Five wheels in an edgebanding machine, the pressure roller, two guide rollers and two tape coils, each turn on a pair of 6002 ball bearings (15 x 32 x 9 mm) whose outer ends are 67 mm apart. One fixed pin, held at one end only, has to serve all five: it stands on a flat face with an M10 thread, in a plate of 15 mm at the thinnest, and the bearings begin 40 mm from that face. The worst load is 300 N sideways on the pressure roller, 73.5 mm from the face; with 150 needed a year, fitters must be able to change one from the wheel's side.

A pin held at one end lives by its seat. This one has a 20 mm collar that is drawn against the face by an M10 stud, so the collar carries the bending and the thread only pulls. The stud ends 14 mm in, inside a 15 mm plate, and an undercut next to the collar lets the two faces meet.

It is turned from C45 bar. Where the bearings begin, the 15 mm shaft sees 300 x 33.5 / 331 = 30 N/mm². The collar sees at most 300 x 53.5 / 385 = 42 N/mm², at a cross hole halfway along it, which is still low.

The collar is 40 mm long and forms the shoulder for the first bearing. The seats are ground to 15.01 mm for a light press fit. Beyond the second bearing a groove 1.1 mm wide takes a standard circlip.

The round collar gives a spanner no hold, so a 6 mm cross hole in it takes a tommy bar. The part is blackened.

The model, in CadQuery:

```python
"""Axle."""

import cadquery as cq

SEAT_OVER = 0.01
ROLLER_Z = (-107, -40)
AXLE_D = 15
AXLE_COLLAR = 20

r, collar, (low, high) = (AXLE_D + SEAT_OVER) / 2, AXLE_COLLAR / 2, ROLLER_Z
axle = (
    cq.Workplane("XZ")
    .polyline([(0, low - 3), (r - 0.5, low - 3), (r, low - 2.5), (r, low - 1.1), (AXLE_D / 2 - 0.35, low - 1.1), (AXLE_D / 2 - 0.35, low), (r, low), (r, high), (collar, high), (collar, 0),
               (3.9, 0), (3.9, 3), (5, 3), (5, 13), (4, 14), (0, 14)])
    .close()
    .revolve(360, (0, 0), (0, 1))
)

# for a tommy bar
bar_hole = cq.Workplane("YZ", origin=(-collar, 0, high / 2)).circle(6 / 2).extrude(AXLE_COLLAR)

result = axle.cut(bar_hole)
```
